- Carries the upper run of a rubber track between sprocket and idler, 1,044 apart, when it sags.
- Datum: the flat top of the side frame, at the track's middle. This top is unbroken for 690 lengthwise.
- The track has a forged bar every 72. On a dead straight run the bars' bare faces pass 36.1 above the datum.
- Each bar has two guide horns, 31 apart at the root. Their tips pass 17 above the datum and must run freely on both sides.
- The track travels both ways at up to 1.5 km/h.
- Load: the run weighs about 15.5 kg, so 152 N, and more when a slack track bounces.
- Grit and mud; 400 a year.

The forged bars should carry the run, not the rubber outside the horns, so the support must be narrow enough to stand between the horns. A 20 mm plate on edge leaves 5.5 on each side. It is S235, laser-cut to its running profile and welded down. A carrier roller would need a shaft, bushes and seals to hold up 152 N.

At 35.5 high it stands 0.6 below the bars of a dead straight run. No run is that straight: even at the drive's rated pull of 9.8 kN its own weight would make it sag 152 × 1,044 / (8 × 9,800) = 2.0. So the bars rub on the strip whenever the machine travels, and it wears all that time. It can lose 16 in height before the horns' tips touch the frame.

It is 460 long. Over the last 70 at each end it falls to 12 high, because a slack bar would otherwise strike a square end. The ramps are the same at both ends, as the track runs both ways. A 100 mm radius blends them into the top, and about 287 stays flat, enough for at least three bars at a time.

The model, in CadQuery:

```python
"""Wear strip. Carries the upper run between its guide horns.

x runs along the track from the strip's middle, y up from the frame's top, and z across from one flank: the track's middle is at z = 10.
STRIP_FROM and STRIP_TO are measured forward from the sprocket's axle.
"""

import cadquery as cq

STRIP_T, STRIP_FROM, STRIP_TO, STRIP_RAMP, STRIP_NOSE = 20, 290, 750, 70, 12
STRIP_H = 35.5

half = (STRIP_TO - STRIP_FROM) / 2
strip = (
    cq.Workplane("XY")
    .polyline([
        (half, 0),
        (half, STRIP_NOSE),
        (half - STRIP_RAMP, STRIP_H),
        (STRIP_RAMP - half, STRIP_H),
        (-half, STRIP_NOSE),
        (-half, 0),
    ])
    .close()
    .extrude(STRIP_T)
    .edges("|Z and (not <Y) and (not >Y)").fillet(5)
    .edges("|Z and >Y").fillet(100)
)

result = strip
```
